- Head of a tilting rotary table; tilts 90°. 300 a year.
- Datum: tilt axis (x, right) crossing table axis (z, up), level; y points back.
- Table: 320 mm, underside z = 44. Its 232 mm worm wheel reaches down to z = −10.
- Spindle: 60 mm; 84 mm retaining plate at z = −66.
- Trunnions: left 56 mm, 30 mm deep from x = −166; right 64 mm, 8 mm deep from x = 152, with a 184 mm ring on that face.
- Worm sleeve: 52 mm, entering from the left, 129 mm before the table axis, z = 5.5, leaning 5° forward; flange 173 mm out.
- Clamp: 18 mm wedge from the front at z = −28; 30 mm shoe at y = −54 pulls the wheel down with 11 kN.
- Base: cradle radius 87 mm, 103 mm between x = −104 and 100; front deck z = −47.
- Cut: 2 kN, 80 mm above the 36 mm table; 438 N m into the ring.
- Coolant, chips.

The body must be stiff, and its bores must stay true to each other. It is cast iron, sand cast, stress relieved and machined, with the table's bearing face scraped.

That face is a ring from 240 to about 288 mm, outside the worm wheel. A sideways cut tips the table with 2 kN × 0.116 m = 232 N m. The clamp resists with 11 kN × (0.144 − 0.065) m = 870 N m, even about the near edge.

A 156 mm barrel joins the trunnions, 9 mm clear of the cradle. In the middle it swells to 192 mm, 7 mm clear, which gives the spindle 52 mm of bore.

The wedge pushes up with 11 kN as it draws the shoe down. A boss in the chamber's floor rises to 1 mm below the wheel and so puts 8 mm of iron over the wedge. The clamp's rib hangs 4 mm above the deck.

Two cored pockets, 36 mm deep, lighten the barrel beside the spindle.

CAD program (build123d, mm):

```python
"""Tilting body."""

from functools import cache
from math import asin, cos, degrees, pi, radians, sin, tan
from typing import NamedTuple
from build123d import *

DRAFT, STOCK = 1.2, 3
TIGHT = 0.02
SLIP = 0.03
PITCH = {3: 0.5, 4: 0.7, 5: 0.8, 6: 1, 8: 1.25, 10: 1.5, 12: 1.75, 20: 1, 38: 1.5}
PIN_D, PIN_L, OILWAY_D = 10, 24, 5
BREAK = 0.5
SPAN = 166
CHEEK_R = 75
STOP_X = 29
STOP_FRONT = -151
STOP_REAR = 128
BOX_X, BOX_Y, BOX_Z, DRUM_R = 129, -162, (-28, 37), 148
BARREL_R, BARREL_END, BELLY_R, BELLY_X = 78, 152, 96, 78
FLOOR_Z, THRUST_Z = -14, -66  # inside
GUARD_X = 70
GUARD_ANGLE = 58
TRUNNION_D, STUB_D, STUB_L, SPIGOT_L = 64, 56, 30, 8
SPINDLE_OIL_Z = -30
TABLE_D = 320
TABLE_Z = (44, 80)
SPINDLE_D = 60
LIP_Z = (-10, 4)
OIL_GROOVE = (132, 3, 1)
CLAMP_Z = -28
RIB_Z = -27
RIB_R = 16
SHOE_Y = -54
SHOE_D = 30
WEDGE_D = 18
WEDGE_Z = (-99, -30)
CLAMP_BUSH_Z = (-27, -1)
GUIDE_Z = -62
ROOF_Y, ROOF_D, ROOF_Z = -64, 62, LIP_Z[0] - 1  # a boss under the table's wheel backs the wedge


class Drive(NamedTuple):
    """A right-handed worm and its throated wheel, 20 degree pressure angle."""
    module: float
    teeth: int
    starts: int
    worm_d: float
    worm_l: float
    face: float
    backlash: float

    @property
    def helix(self): return degrees(asin(self.starts * self.module / self.worm_d))
    @property
    def pitch(self): return pi * self.module / cos(radians(self.helix))
    @property
    def lead(self): return self.starts * self.pitch
    @property
    def wheel_d(self): return self.teeth * self.pitch / pi
    @property
    def centres(self): return (self.wheel_d + self.worm_d) / 2
    @property
    def worm_tip(self): return self.worm_d + 2 * self.module
    @property
    def worm_root(self): return self.worm_d - 2.5 * self.module
    @property
    def wheel_tip(self): return self.wheel_d + 2 * self.module
    @property
    def wheel_outside(self): return self.wheel_tip + 0.6 * self.module
    @property
    def ratio(self): return self.starts / self.teeth

    def gap(self, d):
        """Width of the worm's groove at diameter d."""
        return self.pitch / 2 + (d - self.worm_d) * tan(radians(20))


TURN = Drive(2.5, 90, 1, 28, 50, 16, 0.07)
SKEW = 5
WORM_Z = 1
WORM_FACE = 173
WORM_COLLAR = 56
SLEEVE_D = 52
SLEEVE_NOSE = 48.5
SLEEVE_STEP = 45
THROW = 5
THROW_ANGLE = 65
STOP_PIN = (29.5, 163)
KEEPER_AT = (41, 139)
MESH_SCREW_Z = -18
COTTER_AT = (-30.5, -35)
COTTER_D = 18
COTTER_Y = (9, 32)


def polar(r, angle):
    return r * cos(radians(angle)), r * sin(radians(angle))


def circle(r, count, start=0):
    return [polar(r, start + 360 * k / count) for k in range(count)]


def frame(origin, x, z):
    return Plane(origin, x_dir=x, z_dir=z).location


def on(place, points):
    return [place * Pos(*point) for point in points]


def level(z, down=False):
    """The plane at height z, looking up or down."""
    return Pos(0, 0, z) * Rot(180 * down, 0, 0)


WORM_OFFSET = polar(THROW, THROW_ANGLE)
WORM = Rot(0, 0, SKEW) * frame((0, -TURN.centres, WORM_Z), (0, 1, 0), (-1, 0, 0))
SLEEVE = WORM * Pos(-WORM_OFFSET[0], -WORM_OFFSET[1], WORM_FACE)
SLEEVE_Z = SLEEVE.position.Z
UNDERSIDE = SLEEVE * frame((0, SLEEVE_Z - BOX_Z[0], 0), (1, 0, 0), (0, 1, 0))
COTTER_AXIS = SLEEVE * frame((COTTER_AT[0], 0, COTTER_AT[1]), (1, 0, 0), (0, 1, 0))
RIGHT_END = frame((BARREL_END, 0, 0), (0, 0, -1), (1, 0, 0))
LEFT_END = frame((-SPAN, 0, 0), (0, 0, -1), (-1, 0, 0))
CLAMP = frame((0, BOX_Y, CLAMP_Z), (-1, 0, 0), (0, -1, 0))
CLAMP_LOCK = 24
POINTER, POINTER_SCREWS = Rot(0, 0, 210) * Pos(TABLE_D / 2 + 0.5, 0, BOX_Z[1]), [(9, -6), (9, 6)]
GUARD_SCREWS = [(x, a) for x in (7 - GUARD_X, GUARD_X - 7) for a in (5 - GUARD_ANGLE, GUARD_ANGLE - 5)]
OILERS = [SLEEVE * frame((-35, -11, -58), (0, 0, 1), (-1, 0, 0)), frame((66, BOX_Y, -2), (1, 0, 0), (0, -1, 0)),
          frame((0, DRUM_R - 1, 30), (1, 0, 0), (0, 1, 0))]  # the last feeds the bearing face of the table
SPINDLE_OILER = Pos(0, SPINDLE_D / 2, SPINDLE_OIL_Z) * Rot(-105, 0, 0) * level(57)
CHAMBER_DRAIN = frame((0, DRUM_R, FLOOR_Z + 5), (1, 0, 0), (0, 1, 0))  # lowest when the table is upright
TRUNNION_SCREWS, TRUNNION_PIN = [polar(22, a) for a in (60, 120, 240, 300)], Pos(22, 0)
RING_SCREWS, RING_PIN = [polar(55, a) for a in (-90, -30, 30, 90)], Pos(55, 0)


class Holes(NamedTuple):
    """Like holes. The z of each place points out of the metal."""
    places: list
    d: float
    depth: float
    kind: str = "drill"  # or tap, ream, bore
    counterbore: tuple = None
    countersink: float = None

    @property
    def core(self):
        """Diameter and depth of the hole under a thread."""
        return round(self.d - PITCH[self.d], 1), self.depth + 3 * PITCH[self.d]

    @property
    def seats(self):
        """Where the screws' heads bear."""
        return [place * Pos(0, 0, -self.counterbore[1] if self.counterbore else 0) for place in self.places]


STOP_PIN_AT = polar(*STOP_PIN)
BODY_HOLES = {
    "spindle": Holes([level(FLOOR_Z)], SPINDLE_D, FLOOR_Z - THRUST_Z + 4, "bore"),
    "thrust face": Holes([level(THRUST_Z - STOCK, True)], 90, STOCK, "bore"),
    "roof face": Holes([Pos(0, ROOF_Y, ROOF_Z + STOCK)], ROOF_D, STOCK, "bore"),
    "shoe": Holes([Pos(0, SHOE_Y, ROOF_Z)], SHOE_D, ROOF_Z + BELLY_R, "bore"),
    "sleeve": Holes([SLEEVE], SLEEVE_D, SLEEVE_STEP + 1, "bore"),
    "seal lead-in": Holes([SLEEVE * level(-SLEEVE_STEP - 1)], SLEEVE_NOSE - 1, 2, countersink=SLEEVE_NOSE + 1.2),
    "sleeve nose": Holes([SLEEVE], SLEEVE_NOSE, WORM_FACE - WORM_COLLAR + 10, "bore"),
    "worm room": Holes([SLEEVE], 44, WORM_FACE + 60, "bore"),
    "left trunnion": Holes([LEFT_END], STUB_D, STUB_L + 1, "bore"),
    "right trunnion": Holes([RIGHT_END], TRUNNION_D, SPIGOT_L, "bore"),
    "stub screw": Holes([Pos(20 - SPAN, 0) * level(-BARREL_R, True)], 8, BARREL_R - STUB_D / 2 + 2, "ream", (14, 22), 15),
    "wheel screws": Holes(on(RIGHT_END * Pos(0, 0, -SPIGOT_L), TRUNNION_SCREWS), 8, 20, "tap"),
    "wheel pin": Holes([RIGHT_END * TRUNNION_PIN * level(-SPIGOT_L)], PIN_D + SLIP, PIN_L / 2 + 2, "ream"),
    "ring pin": Holes([RIGHT_END * RING_PIN], PIN_D - TIGHT, PIN_L / 2 + 2, "ream"),
    "ring": Holes(on(RIGHT_END, RING_SCREWS), 8, 18, "tap"),
    "clamp bush": Holes([CLAMP], 20, CLAMP_LOCK - 2.5, "tap"),
    "clamp room": Holes([CLAMP], 19, 2 - CLAMP_BUSH_Z[0], "bore"),
    "wedge": Holes([CLAMP], WEDGE_D, -WEDGE_Z[0], "ream"),
    "guide pin": Holes([Pos(0, BOX_Y - GUIDE_Z, FLOOR_Z)], 4 - TIGHT / 2, 8, "ream"),
    "clamp lock": Holes([Pos(0, BOX_Y + CLAMP_LOCK) * level(RIB_Z - RIB_R, True)], 4, 8, "tap"),
    "cotter": Holes([COTTER_AXIS * level(SLEEVE_Z - BOX_Z[0])], COTTER_D, SLEEVE_Z - BOX_Z[0] - COTTER_Y[0] + 4, "ream", countersink=COTTER_D + 2 * BREAK),
    "cotter screw": Holes([COTTER_AXIS * level(SLEEVE_Z - BOX_Z[1], True)], 6.6, 40, counterbore=(11, 7), countersink=12),
    "mesh screw": Holes(on(UNDERSIDE, [(STOP_PIN_AT[0], -MESH_SCREW_Z)]), 6, 21, "tap", countersink=7),
    "keeper": Holes(on(SLEEVE, [polar(*KEEPER_AT)]), 5, 8.5, "tap"),
    "stops": Holes(on(level(BOX_Z[0], True), [(STOP_X, -STOP_FRONT), (STOP_X, -STOP_REAR)]), 10, 16, "tap", (20, 2)),
    "guard": Holes([Pos(x, 0) * Rot(a, 0, 0) * level(-BELLY_R, True) for x, a in GUARD_SCREWS], 5, 10, "tap"),
    "oilers": Holes([*OILERS, SPINDLE_OILER], 6 - TIGHT, 7, "ream"),
    "oilways": Holes(OILERS, 3, 19),
    "oil riser": Holes([Pos(0, OIL_GROOVE[0], TABLE_Z[0])], 3, 14),
    "spindle oilway": Holes([SPINDLE_OILER], OILWAY_D, 59),
    "drain": Holes([CHAMBER_DRAIN], 6, 14, "tap", (13, 2)),
    "drainway": Holes([CHAMBER_DRAIN], 5, 32),
    "pointer": Holes(on(POINTER, POINTER_SCREWS), 4, 10, "tap"),
}
PIN_ROOM = [((SLEEVE * Pos(u, v)).position.Y, SLEEVE_Z - v, r) for u, v, r in ((-10, 14.5, 4), (-33, 14.5, 4), (-33, -12, 16), (-20, -28, 6), (-10, -28, 4))]
PIN_ROOM_X = -136  # the stop pin swings in this pocket


def outline(points, plane=Plane.XY):
    """A face through (u, v) or (u, v, corner radius)."""
    with BuildSketch(plane) as sketch:
        with BuildLine():
            Polyline([p[:2] for p in points], close=True)
        make_face()
        for u, v, *radius in points:
            if radius and radius[0]:
                fillet(sketch.vertices().sort_by_distance((u, v))[0], radius[0])
    return sketch.sketch


def half_section(points):
    """Half section of a turned piece, through (diameter, z), (diameter, z, chamfer) or (diameter, z, 0, radius)."""
    with BuildSketch(Plane.XZ) as sketch:
        add(Plane.XZ.to_local_coords(outline([(d / 2, z, *rest[1:]) for d, z, *rest in points], Plane.XZ)))
        for d, z, *rest in points:
            if rest and rest[0]:
                chamfer(sketch.vertices().sort_by_distance((d / 2, z))[0], rest[0])
    return sketch.sketch


def turn(points):
    revolve(half_section(points), Axis.Z)


def drill(table):
    for holes in table.values():
        steps = [(holes.d, holes.depth), holes.counterbore, holes.core if holes.kind == "tap" else None]
        with Locations(*[place * Pos(0, 0, 1) for place in holes.places]):
            for d, depth in filter(None, steps):
                Cylinder(d / 2, depth + 1, align=(Align.CENTER, Align.CENTER, Align.MAX), mode=Mode.SUBTRACT)
        if holes.countersink:
            with Locations(*holes.places):
                CounterSinkHole(holes.d / 2, holes.countersink / 2, holes.depth, 90)


def faces_at(part, *places):
    return [face for place in places for face in part.faces().filter_by(Plane(place)) if abs(Plane(place).to_local_coords(face.center()).Z) < 0.001]


def rims(part, *places):
    """The square outside edges of the flat faces at some places, with the mouths of all but small holes."""
    edges = set()
    for face in faces_at(part, *places):
        down = face.normal_at() * -0.1
        for edge in (edge for wire in face.wires() if wire.length > 50 for edge in wire.edges()):
            if not all(part.is_inside(edge @ 0.5 + down + way * down.cross(edge % 0.5)) for way in (-2, 2)):
                edges.add(edge)
    return part.edges().filter_by(lambda edge: edge in edges)


def spot_face_rim(part, holes):
    return part.edges().filter_by(lambda edge: abs((edge @ 0.5 - holes.places[0].position).length - holes.counterbore[0] / 2) < 0.05)


def bevel(face, edges):
    """Breaks the edges in which a machined face meets drafted walls."""
    up = face.normal_at()
    for edge in edges:
        out = (edge % 0.5).cross(up)
        out *= 1 if out.dot(edge @ 0.5 - face.center()) > 0 else -1
        with Locations(frame(edge @ 0.5 - (up + out) * BREAK / 2, edge % 0.5, up + out)):
            Box(edge.length + 4, 4, 2, align=(Align.CENTER, Align.CENTER, Align.MIN), mode=Mode.SUBTRACT)


def body_core():
    """The chamber of the table's wheel, with two pockets that thin the barrel."""
    with BuildPart() as core:
        for way in (-1, 1):
            extrude(outline([(way * x, y, 12) for x, y in ((48, -44), (96, -44), (96, 44), (48, 44))], Plane.XY.offset(FLOOR_Z)), 36, dir=(0, 0, -1), taper=3)
        fillet([edge for face in core.faces().group_by(Axis.Z)[0] for edge in face.edges()], 5)
        turn([(0, FLOOR_Z), (236, FLOOR_Z, 0, 3), (240, TABLE_Z[0] + STOCK), (0, TABLE_Z[0] + STOCK)])
        roof = half_section([(0, FLOOR_Z), (ROOF_D, FLOOR_Z), (ROOF_D - 2 * (ROOF_Z + STOCK - FLOOR_Z), ROOF_Z + STOCK), (0, ROOF_Z + STOCK)])
        revolve(Pos(0, ROOF_Y) * roof, Axis((0, ROOF_Y, 0), (0, 0, 1)), mode=Mode.SUBTRACT)
    return core.part


@cache
def body_casting():
    left, right = -SPAN - STOCK, BARREL_END + STOCK
    end, high, low, far, ridge = ((SLEEVE * Pos(u, 0, z)).position for u, z in ((-40, 14), (-40, COTTER_AT[1]), (-35.5, COTTER_AT[1]), (-37, 32 - WORM_FACE), (-32, COTTER_AT[1])))
    with BuildSketch() as plan:
        add(outline([(left, -40), (left, end.Y, 3), (high.X, high.Y), (low.X, low.Y), (far.X, BOX_Y), (BOX_X, BOX_Y, 10), (BOX_X, -40)]))
        Circle(DRUM_R)
        with Locations((ridge.X, ridge.Y)):
            Circle(14)
        fillet(plan.vertices().sort_by_distance((ridge.X, ridge.Y))[:2], 12)
    below = lambda depth: Solid.extrude_taper(plan.face(), (0, 0, depth), DRAFT).mirror(Plane.XY)
    with BuildPart() as barrel:
        revolve(outline([(left - 1, 0), (left - 1, BARREL_R), (-BELLY_X - 5, BARREL_R, 5), (-BELLY_X, BELLY_R, 5), (BELLY_X, BELLY_R, 5), (BELLY_X + 5, BARREL_R, 5), (right + 1, BARREL_R), (right + 1, 0)]), Axis.X)
        extrude(outline([(left + 1.8, -100), (right - 1.8, -100), (right, 0), (right - 1, BOX_Z[1]), (left + 1, BOX_Z[1]), (left, 0)], Plane.XZ), 100, both=True, mode=Mode.INTERSECT)
    with BuildPart() as rib, Locations(CLAMP * Pos(0, CLAMP_Z - RIB_Z, -40)):
        Cylinder(RIB_R, 90)
    with BuildPart() as blends:
        add([barrel.part, rib.part])
        extrude(outline(circle(300, 4), Plane.XY.offset(BOX_Z[0])), 130)
        fillet(blends.edges(Select.NEW).filter_by(lambda edge: 60 < abs(edge.center().Y) < 150), 4)
        extrude(level(BOX_Z[0]) * offset(plan.sketch, -3.5, mode=Mode.PRIVATE), 18, dir=(0, 0, -1), mode=Mode.INTERSECT)
    with BuildPart() as casting:
        extrude(plan.sketch, BOX_Z[1], taper=DRAFT)
        add(below(-BOX_Z[0]))
        fillet([e for f in casting.faces().filter_by(Axis.Z) for e in f.edges()], 2)
        extrude(Face(Wire.make_circle(DRUM_R - 3)), TABLE_Z[0] + STOCK, taper=DRAFT)
        add([barrel.part, rib.part & below(44), blends.part])
        add(body_core(), mode=Mode.SUBTRACT)
        revolve(half_section([(0, -BELLY_R), (100, -BELLY_R), (98, THRUST_Z - STOCK, 0, 3), (0, THRUST_Z - STOCK)]), Axis.Z, mode=Mode.SUBTRACT)
    return casting.part


END_STEP = (CHEEK_R, BARREL_R + 5, 4)
BODY_FACES = [level(TABLE_Z[0]), LEFT_END, LEFT_END * level(-END_STEP[2]), RIGHT_END]

with BuildPart() as body:
    add(body_casting())
    split(bisect_by=Plane.XY.offset(TABLE_Z[0]), keep=Keep.BOTTOM)
    for end in (LEFT_END, RIGHT_END, SLEEVE):
        split(bisect_by=Plane(end), keep=Keep.BOTTOM)
    with BuildSketch(LEFT_END):
        Circle(END_STEP[1])
        Circle(END_STEP[0], mode=Mode.SUBTRACT)
    extrude(amount=-END_STEP[2], mode=Mode.SUBTRACT)
    with BuildSketch(level(TABLE_Z[0])):
        Circle(OIL_GROOVE[0] + OIL_GROOVE[1] / 2)
        Circle(OIL_GROOVE[0] - OIL_GROOVE[1] / 2, mode=Mode.SUBTRACT)
    extrude(amount=-OIL_GROOVE[2], mode=Mode.SUBTRACT)
    extrude(outline(PIN_ROOM, Plane.YZ.offset(PIN_ROOM_X)), 30, dir=(-1, 0, 0), mode=Mode.SUBTRACT)
    drill(BODY_HOLES)
    sleeve_mouth = faces_at(body.part, SLEEVE)[0].inner_wires().sort_by(SortBy.LENGTH)[-1].edges()
    chamfer(rims(body.part, *BODY_FACES).filter_by(lambda edge: edge.length > 60) + sleeve_mouth + spot_face_rim(body.part, BODY_HOLES["drain"]), BREAK)
    worm_face, corner = faces_at(body.part, SLEEVE)[0], min(faces_at(body.part, LEFT_END), key=lambda face: face.area)
    bevel(worm_face, [edge for edge in worm_face.outer_wire().edges() if edge.center().X > BREAK - SPAN])
    bevel(corner, corner.edges().filter_by(Axis.Y))

result = body.part
```
